- Closes an access opening at the back of a robot arm's elbow housing, behind a cable loop that twists as the arm works.
- Datum: centre of the opening, on the housing's machined face. The face is 88 x 92 mm with 20 mm corners; the opening is 64 x 68 mm.
- Four M4 threads, 8.5 mm deep, at ±33.5 mm (along the 88) and ±35.5 mm (along the 92).
- A flat rubber gasket, 0.8 mm thick when squeezed, lies between.
- The loop may swing out: keep 5 mm free beyond the housing's face over the middle 50 x 50 mm.
- No load but the screws and an occasional knock. Dry, dusty factory air.
- 400 a year.

A flat sheet would leave the cable loop no room beyond the face, so the cover is a shallow dome. At 400 a year a sand casting in A356 needs only a simple pattern, where a pressed dome would need a tool.

The outline follows the housing's face, 88 x 92 mm. The dome rises 12 mm and is hollow to 7.5 mm, which leaves 4.5 mm of metal at the crown and meets the 5 mm asked. Its sides lean in all the way up, so it draws from the sand.

The rim is 12 mm wide, and its underside is machined flat to press the gasket evenly. Four 4.5 mm holes take M4 screws. Each has an 8 mm counterbore cut down into the dome, which gives the head a flat seat on 4 mm of metal. An M4 x 12 screw then enters the housing by 12 - 4 - 0.8 = 7.2 mm.

CAD program (FreeCAD, mm):

```python
"""Elbow rear cover. z = 0 is the rim's machined underside, 0.8 mm out from the housing's face; x runs along the 88."""

import FreeCAD as App
import Part
from FreeCAD import Vector

STOCK = 2.5
CLEAR = {3: 3.4, 4: 4.5, 5: 5.5, 6: 6.6, 10: 11, 12: 13.5}


def corners(x, y):
    return [(i * x, j * y) for i, j in ((1, 1), (-1, 1), (-1, -1), (1, -1))]


REAR_SIZE = (88, 92, 20)
REAR_SCREWS = corners(33.5, 35.5)
REAR_COVER = [(0, 0), (0.6, 3.5), (4, 7.5), (12, 10.5), (26, 12)]
REAR_COVER_ROOM = [(12, 0), (12.5, 2), (15, 5), (20, 7), (28, 7.5)]


def holes(shape, d, z0, z1, at):
    """Round holes between two levels."""
    return shape.cut([Part.makeCylinder(d / 2, z1 - z0, Vector(x, y, z0)) for x, y in at])


def oblong(w, h, r, inset, z):
    x, y = w / 2 - inset, h / 2 - inset
    r = r - inset * r / (min(w, h) / 2)
    up = Vector(0, 0, 1)
    return Part.Wire([
        Part.makeLine(Vector(-x + r, -y, z), Vector(x - r, -y, z)),
        Part.makeCircle(r, Vector(x - r, -y + r, z), up, 270, 360),
        Part.makeLine(Vector(x, -y + r, z), Vector(x, y - r, z)),
        Part.makeCircle(r, Vector(x - r, y - r, z), up, 0, 90),
        Part.makeLine(Vector(x - r, y, z), Vector(-x + r, y, z)),
        Part.makeCircle(r, Vector(-x + r, y - r, z), up, 90, 180),
        Part.makeLine(Vector(-x, y - r, z), Vector(-x, -y + r, z)),
        Part.makeCircle(r, Vector(-x + r, -y + r, z), up, 180, 270),
    ])


def dome(rows):
    """A loft through an outline that is set in further at each height: rows of (inset, height)."""
    wires = [oblong(*REAR_SIZE, inset, height) for inset, height in rows]
    return Part.makeLoft(wires, True, False, False, 8)  # solid, smooth, open, up to degree 8


def cover_casting(rows, room):
    """Skin and room of a domed cover as cast: its rim lies on z = 0, with stock below."""
    skin = dome([(rows[0][0] - 0.2, -STOCK), *rows[1:]])
    hollow = dome([(room[0][0] - 0.3, -STOCK), *room[1:]])
    return skin, hollow


COVER_SEAT = {3: (6.5, 4), 4: (8, 4)}  # counterbore, and the metal under the head

m = 4
screws = REAR_SCREWS

skin, hollow = cover_casting(REAR_COVER, REAR_COVER_ROOM)
lid = skin.cut(hollow)

# Takes the stock off the rim
lid = lid.cut(Part.makeBox(200, 200, 2 * STOCK, Vector(-100, -100, -2 * STOCK)))

lid = holes(lid, CLEAR[m], 0, 30, screws)
lid = holes(lid, *COVER_SEAT[m], 30, screws)

result = lid
Part.show(result)
```
